The camera housing on our drone needs a bright frame on its face. Buyers see this piece first in the pictures, and it is also what hits the grass first.

Datum: tilt axis, Y up, Z forward.

The housing's face is two flat slopes that meet at Y -3, Z 7.7. They fall to Z 3.4 at the lower edge (Y -17) and Z 6.2 at the upper edge (Y 9.9). The face is 21 mm wide at the bottom, 24 mm at the kink and 21.5 mm at the top.

Two things must stay visible. The camera's barrel is 5.4 mm across, centred at Y -8.5, ends at Z 6.8 and needs a wide view. Above it a dummy lens, 6 mm across, is centred 1 mm toward the craft's left at Y 3.6, with a sill 15.9 mm wide under it.

The bearings beside the housing start 12.7 mm from the middle, and the housing tilts between them. It is glued on. We need 100,000 a year in a metallic look.

A metallic look on a piece that gets knocked and costs little: ABS, injection moulded and sprayed silver. The back is masked during spraying, so that the glue grips the plastic and not the paint.

The back follows the face's two slopes, and the kink at Y -3 locates the bezel up and down. The outline stays about 0.4 mm inside the housing's edge, so a small gluing error doesn't show as an overhang or touch the bearings.

It is 1.7 mm thick along Z, which makes 1.6 mm square to the lower slope. At the camera's centre its front therefore lies near Z 7.7, about 0.9 mm ahead of the barrel. But the face slopes and the barrel's end does not: at the barrel's lower rim, Y -11.2, the bezel's front is at Z 6.88, less than 0.1 mm ahead. Moulding and gluing errors can use that up, and flat ground then hits the barrel too. The camera must sit 0.5 mm deeper in the housing, which makes the lead there almost 0.6 mm. Blades of grass and stones smaller than the window can still reach the lens.

The lower window is about 11 mm high and 17 to 19 mm wide, well clear of the camera's view. The upper one leaves the dummy lens and its sill open. Their sides flare forward by 2°, which is also the draft. A bar of about 1.6 mm separates them.

CAD program (CadQuery, mm):

```python
"""Pod bezel. The origin lies on the tilt axis; X points to the craft's left, Y up, Z forward."""

import math
import cadquery as cq

FAR = 90  # beyond every piece
POD_PLAN = [(10.6, -17, 1.5), (12.2, -3, 6), (10.9, 9.9, 1.8)]
POD_FACE = [(-17, 3.4), (-3, 7.7), (9.9, 6.2)]
BEZEL_T = 1.7
BEZEL_WINDOWS = [
    [(-7.6, -2, 0.6), (9.6, -2, 0.6), (8.6, 7.6, 0.6), (-6.8, 7.6, 0.6)],
    [(-8.4, -14.9, 0.6), (8.4, -14.9, 0.6), (9.7, -3.8, 0.6), (-9.7, -3.8, 0.6)],
]


def tan(degrees):
    return math.tan(math.radians(degrees))


def both_sides(half):
    """The whole outline of a plan that is given by its half at positive X."""
    return half + [(-x, y, r) for x, y, r in reversed(half) if x]


def outline(corners, inset=0, z=0):
    """A closed wire through corners (x, y, radius) that run anticlockwise, moved in by inset."""
    wire = cq.Workplane("XY", origin=(0, 0, z))
    for k, (x, y, radius) in enumerate(corners):
        here = cq.Vector(x, y)
        into = (here - cq.Vector(*corners[k - 1][:2])).normalized()
        out = (cq.Vector(*corners[(k + 1) % len(corners)][:2]) - here).normalized()
        bend = into.getAngle(out)
        inward = (out - into).normalized()
        here += inward * (inset / math.cos(bend / 2))
        r = radius - inset
        leg, sag = r * math.tan(bend / 2), r / math.cos(bend / 2) - r
        start = here - into * leg
        wire = wire.lineTo(start.x, start.y) if k else wire.moveTo(start.x, start.y)
        wire = wire.threePointArc(here + inward * sag, here + out * leg)
    return wire.close().val()


def prism(corners, z0, z1, draft, inset=0):
    """An outline at z0, drawn to z1 and narrowing on the way by draft."""
    return cq.Solid.makeLoft(
        [outline(corners, inset, z0), outline(corners, inset + (z1 - z0) * tan(draft), z1)], True
    )


# The layer of thickness BEZEL_T, along Z, on the pod's front
layer = (
    cq.Workplane("YZ")
    .polyline(POD_FACE + [(y, z + BEZEL_T) for y, z in reversed(POD_FACE)])
    .close()
    .extrude(FAR, both=True)
)

bezel = cq.Workplane(obj=prism(both_sides(POD_PLAN), 2, 11, 2, 0.45)).intersect(layer)
for window in BEZEL_WINDOWS:
    bezel = bezel.cut(prism(window, 2, 11, -2, 0.1))

result = bezel
```
